When a hand-operated valve is shut, its turning stem pushes a poppet that does not turn. A small bearing piece is needed between the two.

What it meets, measured from the floor of the poppet's pocket:
- The pocket is 15 mm across, flat-floored, in 316L stainless.
- The stem ends in a 17-4PH stainless pivot, 4.9 mm across with a 4.3 mm end face. The end must rest at 2.0 mm.
- The stem's 14 mm collar starts at 4.5 mm and must not rub.

Duty: 450 N while turning, and up to 1.6 kN when overtightened, always pushing down. A few turns at a time, by hand, in grease. The drag should stay low. Room air, with bakes to 150 °C. Yearly need: 3,000.

The drag comes from the friction radius, so only the pivot may bear and the collar has to stay free. I make a disc of bronze CuSn12, which runs well against stainless, 4 mm thick, with a 5 mm recess sunk 2 mm into it. The pivot rests on the 2 mm floor, and the disc's top stays 0.5 mm short of the collar.

On the 4.3 mm end face, 1.6 kN gives 1,600 / 14.5 = 110 MPa. That is high for bronze, but it comes only as a standing load at the end of travel. While turning it is 31 MPa.

The recess also centres the pivot and holds some grease. The outside is 14.8 mm, so the pad drops into the pocket and spreads the load over its floor. The lower edge has a 0.3 mm chamfer, to clear any radius in the pocket's corner. It is a simple turned part, tumbled to take off the burrs.

The model, in build123d:

```python
"""Thrust pad."""

from build123d import *

EDGE, FIT = 0.3, 0.1  # broken edges; play in sockets and guides
POCKET_D = 15
PIVOT_D = 5
THRUST_PAD_T = 4
THRUST_FLOOR = 2


def rim(part, d, z):
    """The round edges of diameter d at height z."""
    return [e for e in part.edges().filter_by(GeomType.CIRCLE) if abs(e.radius - d / 2) < 1e-4 and abs(e.arc_center.Z - z) < 1e-4]


def barrel(d, z0, z1, mode=Mode.ADD):
    """A cylinder on the z axis from z0 to z1."""
    add(Solid.make_cylinder(d / 2, z1 - z0, Plane.XY.offset(z0)), mode=mode)


with BuildPart() as pad:
    barrel(POCKET_D - 2 * FIT, 0, THRUST_PAD_T)
    barrel(PIVOT_D, THRUST_FLOOR, THRUST_PAD_T, Mode.SUBTRACT)
    chamfer(rim(pad, POCKET_D - 2 * FIT, 0), EDGE)

result = pad.part
```
